- Carries a belt-driven generator on a mower's deck and sets the belt's tension.
- Datum: the generator's axis in its working position; the engine lies toward +y.
- Generator: 3.9 kg, 110 mm across, with a 50 mm spigot 4 mm long, and four M6 threads on radius 35 at 45°.
- Deck: flat, with fixed M8 threads at x −85 and +85, y 0. An opening below clears pulley and screw heads.
- The axis must move 18 mm toward the engine to fit the belt, and 12 mm away to tighten it.
- Battery trays stand at x ±111.
- Belt pull about 200 N, with engine vibration.
- Adjustable from above with one spanner. 600 a year.

Sliding the generator in two parallel slots would leave both its ends loose while the belt is tightened. A plate that swings about one M8 bolt keeps one point fixed, and needs a single slot for the other bolt.

The pivot is 85 mm from the generator's axis. Moving 18 mm in and 12 mm out takes 12.2° and 8.1°, so the slot is an arc of that length at radius 170, 9 mm wide. Round its ends 10.5 mm of metal remains. The plate is about 200 mm long, which fits between the trays.

At the slot, twice as far out as the generator, the belt pulls with only 100 N. An M8 bolt clamped with 10 kN holds some 1.5 kN by friction.

It is 6 mm S235, thicker than the spigot is long, so the plate lies flat on the deck. Laser cutting makes every hole and the slot in one pass.

The part in CadQuery (millimetres):

```python
"""Generator plate. Swings about its left bolt to tension the belt, and is clamped through the slot."""

from math import asin, cos, degrees, radians, sin
import cadquery as cq

CLEAR = {3: 3.4, 4: 4.5, 5: 5.5, 6: 6.6, 8: 9, 10: 11}  # clearance holes, ISO 273


def polar(radius, angle, about=(0, 0)):
    return about[0] + radius * cos(radians(angle)), about[1] + radius * sin(radians(angle))


GENERATOR_SPIGOT = 50
GENERATOR_SCREWS = [polar(35, 45 + 90 * k) for k in range(4)]
SWING_T, SWING_ARM, SWING_SEAT = 6, 85, (40, 42)
SWING_IN, SWING_OUT = 18, 12  # the generator's travel, to fit the belt and to take it up


def arc_slot(radius, start, sweep_angle, width, about=(0, 0)):
    middle, end = start + sweep_angle / 2, start + sweep_angle
    inner, outer = radius - width / 2, radius + width / 2
    return (
        cq.Workplane("XY")
        .moveTo(*polar(inner, start, about))
        .threePointArc(polar(inner, middle, about), polar(inner, end, about))
        .threePointArc(polar(width / 2, end + 90, polar(radius, end, about)), polar(outer, end, about))
        .threePointArc(polar(outer, middle, about), polar(outer, start, about))
        .threePointArc(polar(width / 2, start - 90, polar(radius, start, about)), polar(inner, start, about))
        .close()
    )


(x, y), pivot = SWING_SEAT, (-SWING_ARM, 0)
slack, taut = (degrees(asin(travel / SWING_ARM)) for travel in (-SWING_IN, SWING_OUT))
corners = [pivot, (-x, -y), (x, -y), *(polar(2 * SWING_ARM, angle, pivot) for angle in (slack, taut)), (x, y), (-x, y)]
plate = (
    cq.Workplane("XY")
    .polyline(corners)
    .close()
    .offset2D(15)
    .extrude(SWING_T)
    .faces(">Z")
    .workplane(origin=(0, 0, SWING_T))
    .hole(GENERATOR_SPIGOT + 0.4)
    .pushPoints(GENERATOR_SCREWS)
    .hole(CLEAR[6])
    .pushPoints([pivot])
    .hole(CLEAR[8])
    .cut(arc_slot(2 * SWING_ARM, slack, taut - slack, CLEAR[8], pivot).extrude(SWING_T))
)

result = plate
```
